A steel strip, 46 wide and 2 thick, slides 10 mm up and down behind the drawers of a tool chest and locks them. Design the part that guides one of its edges; a pair is used, one each side, so 50,000 a year.

Take the inner face of the chest's back and the strip's centreline as datums. The strip's rear face runs 18.4 mm from the back. Lugs on the drawers, 26 wide, pass through the strip's middle and come within 4 mm of the back. The drawers' rear walls stop 25.5 from it. Floor and tray are 246 apart.

Someone hauling on a locked drawer pulls the strip forward with 200 N, half of it on each edge. The strip is powder coated and greased, must never bind, and has to be dropped in from above after the chest is finished.

The strip has to be held front and rear yet enter from above, so I make an open-ended groove. It is bent from 0.8 mm DC01 in a progressive die, spot welded to the back and powder coated with the case.

The groove is 3 mm wide for the 2 mm strip: half a millimetre at each face for the coats and grease. It covers 6.5 mm of the strip's edge and leaves 1 mm beyond it. Its bottom is rolled to a 1.5 mm inside radius, so one continuous bend carries the front lip that takes the 100 N.

A leg stands the groove off the back. It is 16.5 mm from the centreline, which clears the 26 mm lugs by 3.5 each side. The foot turns outward, 22.5 wide, where welding electrodes reach it. The whole projects 21.7 from the back, short of the drawers. At 240 long it guides the strip nearly from floor to tray.

CAD program (FreeCAD, mm):

```python
"""Bar guide. Its rolled edge is a groove for one edge of the lock bar."""

import math

import FreeCAD as App
import Part
from FreeCAD import Vector

T = 0.8
T_HEAVY = 2
B = 2 * T
LAP = 14
D = 275
BACK_Y = D - B
TRAY_Z = 248
BAR_Y = 253
BAR_W = 46
BAR_PLAY = 0.5
GROOVE = 6.5

rear, r = BAR_Y + T_HEAVY + BAR_PLAY - BACK_Y, T_HEAVY / 2 + BAR_PLAY
leg, bottom = BAR_W / 2 - GROOVE, BAR_W / 2 + 2 * BAR_PLAY
edge = bottom + LAP + 1
bend = 2 * T  # outside radius of the bends at the leg

half = TRAY_Z / 2 - 4
outer = bend * math.sqrt(0.5)
inner = (bend - T) * math.sqrt(0.5)


def line(x1, y1, x2, y2):
    return Part.LineSegment(Vector(x1, y1, -half), Vector(x2, y2, -half)).toShape()


def arc(x1, y1, xm, ym, x2, y2):
    return Part.Arc(
        Vector(x1, y1, -half), Vector(xm, ym, -half), Vector(x2, y2, -half)
    ).toShape()


profile = Part.Wire([
    line(edge, 0, leg + bend, 0),
    arc(leg + bend, 0, leg + bend - outer, -bend + outer, leg, -bend),
    line(leg, -bend, leg, rear + bend),
    arc(leg, rear + bend, leg + bend - outer, rear + bend - outer, leg + bend, rear),
    line(leg + bend, rear, bottom - r, rear),
    arc(bottom - r, rear, bottom, rear - r, bottom - r, rear - 2 * r),
    line(bottom - r, rear - 2 * r, leg, rear - 2 * r),
    line(leg, rear - 2 * r, leg, rear - 2 * r - T),
    line(leg, rear - 2 * r - T, bottom - r, rear - 2 * r - T),
    arc(bottom - r, rear - 2 * r - T, bottom + T, rear - r, bottom - r, rear + T),
    line(bottom - r, rear + T, leg + bend, rear + T),
    arc(leg + bend, rear + T, leg + bend - inner, rear + bend - inner, leg + T, rear + bend),
    line(leg + T, rear + bend, leg + T, -bend),
    arc(leg + T, -bend, leg + bend - inner, -bend + inner, leg + bend, -T),
    line(leg + bend, -T, edge, -T),
    line(edge, -T, edge, 0),
])

result = Part.Face(profile).extrude(Vector(0, 0, 2 * half))
Part.show(result)
```
